Between the ankle knuckle and the stirrup of a leg exoskeleton sits a short hinge piece. It tilts sideways with the foot. Origin: the tilt axis, along y; x points down to the foot, z outward.

- Knuckle: 12 mm wide, 11 mm high. Its stop flats lie 5 mm from the axis and must meet a flat face of this part.
- Washers and springs on the knuckle need a fitted width of 12.8 mm, where they push with 100 N. Unsqueezed they measure 13.55 mm, and this part slides over them along x without a tool.
- Hinge pin 4 × 22, held tight here and turning in the knuckle.
- Stirrup: strip 22 × 5 mm, its outer face at z 0.5, starting at x 10, with countersunk M3 × 10 screws at x 15 and 24.
- It carries no body weight. Dry, indoors.
- Needed: six a year.

The spring stack is wider free than fitted, so the part has to press it home by itself. The fork is 12.8 mm wide, but its mouth opens to 15.1 mm over 2 mm, at 30 degrees a side. The 13.55 mm stack enters freely and is squeezed as the fork slides on.

At 22 mm overall, the part matches the pin and the strip and leaves cheeks of 4.6 mm. The springs push on them 5 mm from the fork's floor: 100 N × 5 mm / 39 mm³ = 13 MPa. Both cheeks are reamed in line, 0.025 mm under the pin's size, for a press fit. The floor lies 5 mm from the axis and is the flat that meets the knuckle's stops.

Below the head, which ends at x = 9, a 5 mm thick tongue runs to x = 29. Strip and tongue together make 10 mm, the length of the screws, so they end flush. It is milled from 7075, and the fork is cut with a disc.

The model, in build123d:

```python
"""Stirrup leaf."""

from math import radians, tan
from build123d import *

EDGE = 0.3
PIN_PRESS = 0.025
KNUCKLE_W = 12
KNUCKLE_H = 11
TILT_PIN = 4
NOSE_R = 5
LEAF_L, LEAF_HEAD, LEAF_SEAT, LEAF_SCREW_X = 29, 9, 0.5, (15, 24)
TILT_GAP = 0.4
FORK_W, RAMP_L, RAMP_ANGLE = KNUCKLE_W + 2 * TILT_GAP, 2, 30  # the cheeks' ramps open to 15.1, and press the free stack of 13.55 home
STIRRUP_W = 22
MAX_Z = (Align.CENTER, Align.CENTER, Align.MAX)
CORNER = (Align.MIN, Align.MIN, Align.MIN)


def hole(d, depth, lead_in=0):
    """Sinks a hole against z at the current locations."""
    Cylinder(d / 2, depth, align=MAX_Z, mode=Mode.SUBTRACT)
    if lead_in:
        Cone(d / 2, d / 2 + lead_in, lead_in, align=MAX_Z, mode=Mode.SUBTRACT)


def slab(x0, x1, y0, y1, z0, z1, mode=Mode.ADD):
    with Locations((x0, y0, z0)):
        Box(x1 - x0, y1 - y0, z1 - z0, align=CORNER, mode=mode)


def rounded_outline(corners):
    """A face from corners (x, y, radius)."""
    with BuildSketch() as sketch:
        with BuildLine():
            Polyline([c[:2] for c in corners], close=True)
        make_face()
        for x, y, radius in corners:
            if radius:
                fillet(sketch.vertices().sort_by_distance((x, y, 0))[0], radius)
    return sketch.sketch


def leaf_outline(corner=0):
    half = KNUCKLE_H / 2
    with BuildSketch(Plane.XZ) as sketch:
        add(rounded_outline([(0, -half, 0), (LEAF_HEAD, -half, 0.5), (LEAF_HEAD, LEAF_SEAT, corner), (LEAF_L, LEAF_SEAT, 0), (LEAF_L, half, 2), (0, half, 0)]))
        Circle(half)
        Circle((TILT_PIN - PIN_PRESS) / 2, mode=Mode.SUBTRACT)
    return sketch.sketch


half = KNUCKLE_H / 2
with BuildPart() as part:
    extrude(leaf_outline(), STIRRUP_W / 2, both=True)
    slab(-half, NOSE_R, -FORK_W / 2, FORK_W / 2, -half, half, Mode.SUBTRACT)
    with BuildSketch():
        mouth = FORK_W / 2 + RAMP_L * tan(radians(RAMP_ANGLE))
        Polygon((-half, -mouth), (RAMP_L - half, -FORK_W / 2), (RAMP_L - half, FORK_W / 2), (-half, mouth), align=None)
    extrude(amount=half, both=True, mode=Mode.SUBTRACT)
    with Locations(Rot(-90, 0, 0) * Pos(0, 0, STIRRUP_W / 2)):
        hole(TILT_PIN - PIN_PRESS, STIRRUP_W, EDGE)
    with Locations([(x, 0, half) for x in LEAF_SCREW_X]):
        hole(3, half)

result = part.part
```
